We need the pad that carries a linear axis beside a girder of a welded machine base. Datum is the axis centre line; x runs outboard, y along the axis.

- The girder is an 80 mm wide steel box tube with its centre at x = 130. The pad is welded on its top.
- The axis has a flat underside 80 mm wide, with two M6 threads, 8 deep, at (15, -10) and (-15, 10). Its screws come from below.
- On one side of the machine a cable tray is screwed down from above with M6 at x = 108 and x = 220, y = 0. One pad should serve both sides.
- Worst load is 600 N down at x = 0, with a bridge standing over the pad.

All twelve pads of a base must end up in one plane although the frame moves in welding. Indoor use, painted frame. 360 a year.

The axis hangs 90 mm inboard of the girder's side, so the pad is a short cantilever. I make it 60 mm wide and 12 thick: 600 N x 90 mm over a section modulus of 1,440 mm³ is 38 MPa, and the end sinks about 0.08 mm.

It is S235, which welds to the girder without fuss, laser cut from 15 mm plate. The extra 3 mm is faced off after welding, all pads in line, and that gives the common plane.

The outline runs from x = -32 to 235, far enough to take the outer tray screw. The two axis holes are 7.5 mm for M6, so the axis can be shifted straight before tightening. They lie clear of the girder, where a key reaches the heads from below. The tray holes are tapped M6 in the plate itself, since the inner one lies over the tube, where a nut could not be reached. Corners have a 3 mm radius.

The model, in CadQuery:

```python
"""Module pad."""

import cadquery as cq

PAD_T = 12
FOOT_SCREWS = [(-10, -15), (10, 15)]
SIDE_X = (-838, 698)
PAD = (-32, 235, 60)
Y_CHAIN_X = 862
Y_TRAY_SCREW = 56

tray_x = Y_CHAIN_X - SIDE_X[1]

pad = (
    cq.Workplane("XY")
    .center((PAD[0] + PAD[1]) / 2, 0)
    .rect(PAD[1] - PAD[0], PAD[2])
    .extrude(PAD_T)
    .edges("|Z")
    .fillet(3)
    .faces(">Z")
    .workplane(origin=(0, 0, PAD_T))
    .pushPoints([(-v, u) for u, v in FOOT_SCREWS])
    .hole(7.5)
    .pushPoints([(tray_x - Y_TRAY_SCREW, 0), (tray_x + Y_TRAY_SCREW, 0)])
    .hole(6)
)

result = pad
```
